Link from shoulder to elbow of a 2 m welding robot; 300 a year, indoors, in spatter.

Datum: shoulder axis and its drive's output face. Angles run anticlockwise from the line to the elbow, seen from outside.
- Shoulder output: Ø182; 18 M10 in groups about 60°, 180°, 300° (Ø158 at 0, ±15°; Ø116 at 0, ±21°); 10 mm pin, Ø162, 30°.
- Elbow output: 820 mm away, 40 mm further out; Ø138; 15 M8 about 0°, 120°, 240° (Ø120 at 0, ±17°; Ø86 at ±12°); 8 mm pin, Ø120, 36°.
- Stop blocks: shoulder, radius 132 mm, at 128.5° and −23.5°, 42 kN; elbow, radius 112 mm, at −148.5° and 90.5°, 16 kN. The second of each pair meets an M8 buffer on this link.
- Cables of 36 and 26 mm run along it; two saddles with M6 at 38 mm hold the thinner.
- Each drive is greased through an M10 x 1 plug in this link: shoulder, Ø100, 240°; elbow, Ø84, 60°.
- Zero notches line up with those of the neighbouring links: shoulder, 12°; elbow, 132°.
- Peak torques: shoulder 2,690 N m, elbow 925, sideways swing 2,450.

The link must be light, hollow and stiff, which suits a sand casting in A356-T6. One long core forms a cable tunnel with a mouth at each end.

The walls are 8 mm. A sideways swing loads the rims of the mouths most, so the side walls thicken inward to 15 mm at the shoulder and 12 mm at the elbow. There they run out into the boss with a 75 mm radius.

Each joint face has a 4 mm recess that centres the drive, and both are milled in one set-up to keep the axes parallel. At 2,690 N m the 18 shoulder screws share about 2.2 kN each, at a mean radius of 68 mm. Their counterbores take hardened washers, because the heads would sink into cast aluminium.

At each joint the two stop lugs run into one rib, so each backs the other. At the shoulder they blend into the hub with 12 mm radii.

Two pads on the tunnel's outside carry the saddles' sunk screws.

The model, in CadQuery:

```python
"""Lower arm. x runs from the shoulder axis (J2) to the elbow axis (J3), and z outward; the brief's datum, the shoulder drive's output face, lies at z = 76."""

import math
import cadquery as cq

ARM_L = 820  # J2 to J3
ELBOW_DOWN = 81
ELBOW_RAISED = 155
ARM_FORWARD, ARM_BACK = 135, 70  # the spool's bracket and wire conduit take the last 10 degrees of the bare arm's 80 back, and the stop lug is cast for this range
OVERRUN = 1.5  # degrees from each end of J1, J2 and J3 to its buffer
DRAFT = 1.5
STOCK = 3
LEAD = 0.5
PITCH = {6: 1, 8: 1.25, 10: 1.5}
CLEAR = {6: 6.6, 8: 9, 10: 11}
SINK = {6: 11, 8: 15, 10: 18}
PRESS = 0.02
WASHER_D = {6: 17, 8: 15, 10: 18}
NOTCH_W, NOTCH_DEEP = 6.35, 4  # zero marks: at an axis's zero, the notches of its two links are in line


def circle(pcd, count, start=0):
    """Points on a bolt circle."""
    return [(pcd / 2 * math.cos(a), pcd / 2 * math.sin(a)) for a in (math.radians(start + 360 * k / count) for k in range(count))]


def block(x0, x1, y0, y1, r=0):
    return [(x, y, r) for x, y in ((x0, y0), (x1, y0), (x1, y1), (x0, y1))]


def groups(rows, start):
    """Three groups of screws between a cycloidal reducer's cranks; a row is (circle, angles)."""
    return [p for k in range(3) for pcd, angles in rows for a in angles for p in circle(pcd, 1, start + 120 * k + a)]


def turn(angle):
    return cq.Location((0, 0, 0), (0, 0, 1), angle)


def rim(angle, radius, z):
    """A place on a circle, with its x outward."""
    return turn(angle) * cq.Location((radius, 0, z))


SADDLE_SPAN = 38
SHOULDER_RV = dict(out=182, out_m=10, output=groups([(158, (-15, 0, 15)), (116, (-21, 0, 21))], 60), dowel=10, pin=circle(162, 1, 30))
ELBOW_RV = dict(out=138, out_m=8, output=groups([(120, (-17, 0, 17)), (86, (-12, 12))], 0), dowel=8, pin=circle(120, 1, 36))
PILOT, PIN_DEEP = 4, 13  # depth of the recess that centres a reducer's output, and of the holes for the dowel that clocks it
RING_R = 145
RING_FACE = 40
SHOULDER_OUT_AT = 76
SHOULDER_BLOCK = dict(radius=132, plan=(-20, 34, -23, 23), high=41, buffer=40, axis=21, lugs=[(23, 95), (33, 60)], root=12)
ELBOW_BLOCK = dict(radius=112, plan=(-16, 32, -18, 24), high=30, buffer=30, axis=17, lugs=[(24, 65), (24, 65)], root=0)
SHOULDER_STOP = rim(-70, SHOULDER_BLOCK["radius"], RING_FACE)


def stop_back(stop):
    return cq.Location((0, stop["plan"][3] + stop["buffer"], stop["axis"])) * cq.Location((0, 0, 0), (1, 0, 0), 90)


ARM_ROWS = [(-12, 101, 80, 168, 221, 49), (100, 88, 97, 174, 223, 43), (220, 72, 119, 188, 227, 35), (360, 61, 133, 201, 230, 29), (490, 57, 138, 206, 231, 27), (620, 58, 140, 210, 231, 29), (745, 62, 140, 213, 231, 32)]
ARM_WALL, ARM_RUN_OUT = 8, 75  # the radius with which the side walls run out into the elbow's boss
ARM_SIDE_WALLS = 2, 15, 10, ARM_WALL, ARM_WALL, ARM_WALL, 12  # row by row: they thicken inward at both mouths, whose rims bear the waist's swing, and the first fades into the hub beside its screws
HUB_R, HUB_FACE, BOSS_R, BOSS_FACE, ELBOW_OUT_AT = 104, 122, 80, 152, 116
ARM_PADS, ARM_PAD_FACE, ARM_PAD_SINK = (195, 555), 236, 6.5
ARM_CLAMPS = list(zip(ARM_PADS, (214, 219)))  # the screws of each pad draw a saddle on the welding bundle, inside the tunnel
ARM_PAD_SCREWS = [(x, side * SADDLE_SPAN / 2) for x in ARM_PADS for side in (1, -1)]
ARM_PLUGS = circle(100, 1, 240), circle(84, 1, 60)
ELBOW_SIDE = 86
BARREL_R = 104
ELBOW_STOP = rim(24, ELBOW_BLOCK["radius"], ELBOW_SIDE)
SHOULDER_HITS = [turn(-90 - lean) * SHOULDER_STOP for lean in (ARM_BACK + OVERRUN, -ARM_FORWARD - OVERRUN)]
ELBOW_HITS = [cq.Location((ARM_L, 0, 0)) * turn(rise - 90) * ELBOW_STOP for rise in (-ELBOW_DOWN - OVERRUN, ELBOW_RAISED + OVERRUN)]
ARM_BUFFERS = [SHOULDER_HITS[1] * stop_back(SHOULDER_BLOCK), ELBOW_HITS[1] * stop_back(ELBOW_BLOCK)]
STOP_LUG_GAP = 4  # over the block's seat
SHOULDER_MARK = rim(12, RING_R + 1, RING_FACE + STOP_LUG_GAP)  # lower arm upright
ELBOW_MARK = cq.Location((ARM_L, 0, 0)) * rim(132, BARREL_R - 12, ELBOW_SIDE + STOP_LUG_GAP)  # forearm square to it


def outline(points, plane="XY", origin=(0, 0, 0)):
    """A polygon; a third number rounds that corner."""
    spots = [cq.Vector(p[0], p[1]) for p in points]
    path = cq.Workplane(plane, origin=origin)
    for k, (spot, point) in enumerate(zip(spots, points)):
        r = point[2] if len(point) > 2 else 0
        if r:
            back, on = (spots[k - 1] - spot).normalized(), (spots[(k + 1) % len(spots)] - spot).normalized()
            half = back.getAngle(on) / 2
            start = spot + back * (r / math.tan(half))
            middle = spot + (back + on).normalized() * (r * (1 / math.sin(half) - 1))
            end = spot + on * (r / math.tan(half))
        else:
            start = spot
        path = path.lineTo(start.x, start.y) if k else path.moveTo(start.x, start.y)
        if r:
            path = path.threePointArc((middle.x, middle.y), (end.x, end.y))
    return path.close()


def turned(points):
    """A body of revolution about z, from (radius, z) corners."""
    return outline(points, "XZ").revolve(360, (0, 0), (0, 1))


def drilled(d, depth, points, x, z):
    """Holes down from level z, about an axis at x."""
    return cq.Workplane("XY", origin=(x, 0, z)).pushPoints(points).circle(d / 2).extrude(-depth)


def tap_drill(m):
    return round(m - PITCH[m] + 0.01, 1)


def tapped(m, depth):
    """A blind thread with the rest of its drilled hole."""
    r, floor = tap_drill(m) / 2, depth + 3 * PITCH[m]
    return turned([(0, 0), (m / 2, 0), (m / 2, -depth), (r, -depth), (r, -floor), (0, -floor - 0.6 * r)])


def pin_hole(d, depth):
    """A blind reamed hole, upward."""
    return turned([(0, 0), (d / 2, 0), (d / 2, depth), (0, depth + 0.3 * d)])


def seat(d, depth):
    """A bore with its lead-in, upward."""
    return turned([(0, 0), (d / 2 + LEAD, 0), (d / 2, LEAD), (d / 2, depth), (0, depth)])


def notch(length):
    """A slot that runs out along x from its round end."""
    return cq.Workplane("XY").center(length / 2, 0).slot2D(length + NOTCH_W, NOTCH_W).extrude(NOTCH_DEEP)


def arm_section(x, half, inner, flank_top, outer, crown, r):
    lean = math.tan(math.radians(2))
    side = [(0, inner), (half, inner + half * lean, r), (half, flank_top, r), (crown, outer - crown * lean, r), (0, outer)]
    return outline(side + [(-p[0], *p[1:]) for p in side[::-1] if p[0]], "YZ", (x, 0, 0))


def arm_loft(rows, r):
    return cq.Workplane(obj=cq.Solid.makeLoft([arm_section(*row, r).val() for row in rows]))


def lens(x0, x1, half, z0, z1, r=4):
    """A pad between two levels, drafted from the arm's parting at y = 0."""
    return (
        outline(block(x0, x1, z0, z1, r), "XZ")
        .extrude(half, taper=DRAFT)
        .mirror("XZ", union=True)
        .faces("<Y or >Y")
        .edges()
        .fillet(1.5)
    )


def arm_hub(radius, z0, z1):
    return turned([(0, z0 - 9), (radius, z0), (radius, z1 - 12, 4), (radius - 5, z1, 4), (0, z1 + 3)])


def stop_lug(stop, hub, under, top, side):
    """It stands on one side of that stop block, with its face square to the buffer, and leans on the hub between two levels; it reaches beyond the block's radius, and span is the angle to its back."""
    radius, root, (reach, span) = stop["radius"], stop["root"], stop["lugs"][side > 0]
    inner, outer, face = radius + stop["plan"][0], radius + reach, side * stop["buffer"] + stop["plan"][2 + (side > 0)]
    section = [(inner, STOP_LUG_GAP), (outer, STOP_LUG_GAP, 3), (outer, stop["high"] + 5, 8), (hub - 5, top), (hub - 5, under), (inner, under, root)]
    heel = inner - root if root else 0
    lug = outline(section, "XZ").revolve(span, (0, 0), (0, 1))
    if side < 0:
        lug = lug.rotate((0, 0, 0), (0, 0, 1), -span)
    front = outline([(heel, -side), (2 * outer, -side), (2 * outer, face), (heel, face, root)]).extrude(top + 1)
    return lug.cut(front).translate((-radius, 0, 0))


def arm_form():
    """The outside of the casting, with its stock. It is parted at y = 0."""
    arm = arm_loft(ARM_ROWS, 12)
    arm = arm.union(arm_section(*ARM_ROWS[-1], 12).extrude(ARM_L - BOSS_R / 2 - ARM_ROWS[-1][0]))  # carries the run-out into the boss
    arm = arm.union(arm_hub(HUB_R, SHOULDER_OUT_AT - PILOT - 2, HUB_FACE + 3))
    arm = arm.union(arm_hub(BOSS_R, ELBOW_OUT_AT - PILOT - 2, BOSS_FACE + 3).translate((ARM_L, 0, 0)))
    arm = arm.union(arm_loft([(x, half, inner, 148, 156, half - 14) for x, half, inner in ((600, 30, 139), (690, 46, 124), (755, 58, 117), (815, 72, 116))], 5))  # neck
    for x in ARM_PADS:
        arm = arm.union(lens(x - 15, x + 15, 30, 222, ARM_PAD_FACE + STOCK))
    for hits, sizes in ((SHOULDER_HITS, (SHOULDER_BLOCK, HUB_R, 33, 80)), (ELBOW_HITS, (ELBOW_BLOCK, BOSS_R, 29, 58))):
        for place, side in zip(hits, (-1, 1)):
            arm = arm.union(cq.Workplane(obj=stop_lug(*sizes, side).val().moved(place)))
    return arm


def arm_room():
    """The cable tunnel and its two mouths, which one core forms."""
    rows = [(x, half - side, max(inner + ARM_WALL, HUB_FACE + 1) if x < 700 else BOSS_FACE + 1, top - 4, outer - ARM_WALL, crown - 4)
            for (x, half, inner, top, outer, crown), side in zip(ARM_ROWS, ARM_SIDE_WALLS)]
    room = arm_loft([(-20, *rows[0][1:]), *rows[1:-1], (755, *rows[-1][1:])], 7)
    room = room.union(outline([(-120, HUB_FACE), (-22, HUB_FACE, 60), (62, 170, 60), (110, 245), (-120, 245)], "XZ").extrude(115, both=True))
    room = room.union(outline([(684, 245), (722, BOSS_FACE, ARM_RUN_OUT), (915, BOSS_FACE), (915, 245)], "XZ").extrude(90, both=True))
    for x, z in ARM_CLAMPS:  # seats of the saddles
        room = room.cut(outline(block(x - 14, x + 14, z, ARM_PAD_FACE, 4), "XZ").extrude(45, both=True))
    return room


arm = arm_form().cut(arm_room())
for x, radius, face, out, unit, plug in ((0, HUB_R, HUB_FACE, SHOULDER_OUT_AT, SHOULDER_RV, ARM_PLUGS[0]), (ARM_L, BOSS_R, BOSS_FACE, ELBOW_OUT_AT, ELBOW_RV, ARM_PLUGS[1])):
    m = unit["out_m"]
    pin_x, pin_y = unit["pin"][0]
    arm = (
        arm.cut(drilled(2 * radius + 1, 4 * STOCK, [(0, 0)], x, out - PILOT))
        .cut(seat(unit["out"], PILOT).translate((x, 0, out - PILOT)))
        .cut(drilled(CLEAR[m], 60, unit["output"], x, face))
        .cut(drilled(WASHER_D[m] + 0.5, m + 13, unit["output"], x, face + 10))
        .cut(pin_hole(unit["dowel"] - PRESS, PIN_DEEP).translate((x + pin_x, pin_y, out)))
        .cut(drilled(18, 3 * STOCK, plug, x, face - 4 + 3 * STOCK))
        .cut(drilled(10, 12, plug, x, face - 4))  # grease plug, M10 x 1
        .cut(drilled(9, 60, plug, x, face - 4))
    )

pad_plane = cq.Workplane("XY", origin=(0, 0, ARM_PAD_FACE))
arm = arm.cut(pad_plane.pushPoints([(x, 0) for x in ARM_PADS]).rect(40, 70).extrude(3 * STOCK))
arm = (
    arm.copyWorkplane(cq.Workplane("XY", origin=(0, 0, ARM_PAD_FACE)))
    .pushPoints(ARM_PAD_SCREWS)
    .cboreHole(CLEAR[6], SINK[6], ARM_PAD_SINK, 24)
)
for place in ARM_BUFFERS:
    arm = arm.cut(cq.Workplane(obj=tapped(8, 13).val().moved(place)))
for length, place in ((24, SHOULDER_MARK), (50, ELBOW_MARK)):
    arm = arm.cut(cq.Workplane(obj=notch(length).val().moved(place)))

result = arm
```
